Two direction lights on a controller's front come up through pressed-in light pipes, and the seams round their heads would let water in. We want a thin cover over those seams that holds IP65 from -10 to 40 °C and lets the light out.

Take the key switch's axis as zero, x right and y up, on the flat deck.

- Lights: 2.1 across, at (21.5, 17) and (40.5, 17). Each pipe's head lies in a seat 5.6 across.
- Key switch at (0, 0) and selector at (31, 0): bezels 29.7 across. Their seals must press on the bare deck.
- Room: a wall at x = -15.6 and another at y = 33, meeting in a radius of 15.6. The deck is flat to x = 49. A screw's notch takes away the corner beyond x = 35 and y = 22.

The deck will get a recess 0.2 deep, cut to your outline with 0.2 of play. Make 10,000 a year.

Only a flat seal is needed, so this is self-adhesive PET, 0.2 thick, cut on a steel-rule die. At that thickness it lies flush in its recess.

Its two windows are 2.1, like the lights. With seats 5.6 across, the foil covers each head's rim and the seam beyond it. The nearest outside edge, at a scallop, is still about 1.4 past the seam.

The lower edge is scalloped at a radius of 15.3 about both switch axes. The bezels' radius is 14.85, so they miss the foil by 0.45 and their seals meet the deck itself.

The other edges follow the room: x from -14.5 to 46 and y up to 31, with a 14.5 radius in the corner between the walls. The cut-out for the screw's notch starts at x = 34.5 and y = 21.5, which keeps the foil on flat deck; its inner corner has a radius of 8.

The model, in build123d:

```python
"""Deck foil. The key switch's axis is at (57.5, 72) here, and the adhesive side at z = 0."""

import math
from build123d import *

NOTCH = (94, 95.5)
NOTCH_R = 6
RIB_X = 36.5
RIB_R = 21
KEY_AT, SELECTOR_AT = (57.5, 72), (88.5, 72)
DECK_LIGHTS = [(SELECTOR_AT[0] + side * 9.5, 89) for side in (-1, 1)]
LIGHT = 2.1
FOIL, FOIL_X, FOIL_Y, FOIL_MARGIN = 0.2, (43, 106), (-107, 103), 1.5  # thickness; limits in x and y, of which the left and upper ones serve here; margin at the notch
DECK_FOIL_X, SCALLOP_R, SCALLOP_ANGLE = 103.5, 15.3, 50  # the deck's foil ends at the switches' bezels


def rounded(points, grow=0.0):
    """A face through corners (x, y, radius), listed anticlockwise, and grown all round."""
    bends = []
    for before, (x, y, radius), after in zip(points[-1:] + points[:-1], points, points[1:] + points[:1]):
        come, go = Vector(x - before[0], y - before[1]).normalized(), Vector(after[0] - x, after[1] - y).normalized()
        corner = Vector(x, y) + Vector(come.Y + go.Y, -come.X - go.X) * (grow / (1 + come.dot(go)))
        turn = math.atan2(come.cross(go).Z, come.dot(go))
        radius = radius and radius + (grow if turn > 0 else -grow)
        reach, inset = radius * math.tan(abs(turn) / 2), radius / math.cos(turn / 2) - radius
        bends.append((corner - come * reach, corner + (go - come).normalized() * inset, corner + go * reach))
    edges = []
    for bend, following in zip(bends, bends[1:] + bends[:1]):
        if bend[0] != bend[2]:
            edges.append(Edge.make_three_point_arc(*bend))
        edges.append(Edge.make_line(bend[2], following[0]))
    return Face(Wire(edges))


def deck_foil_outline():
    """Scalloped round both bezels, so that their seals bear on the bare deck."""
    left, right, high, slope = FOIL_X[0], DECK_FOIL_X, FOIL_Y[1], math.radians(SCALLOP_ANGLE)
    x, y = (edge - FOIL_MARGIN - 0.5 for edge in NOTCH)
    axes, apex = (KEY_AT[0], SELECTOR_AT[0]), KEY_AT[1] + SCALLOP_R / math.cos(slope)
    bends = [(left, 0.8), (axes[0], SCALLOP_R), (sum(axes) / 2, 1), (axes[1], SCALLOP_R), (right, 0.8)]
    scallops = [(u, apex - min(abs(u - axis) for axis in axes) * math.tan(slope), radius) for u, radius in bends]
    return scallops + [(right, y, 1), (x, y, NOTCH_R + 2), (x, high, 1), (left, high, RIB_X + RIB_R - left)]


with BuildPart() as foil:
    extrude(rounded(deck_foil_outline()), FOIL)
    with Locations(*DECK_LIGHTS):
        Hole(LIGHT / 2)

result = foil.part
```
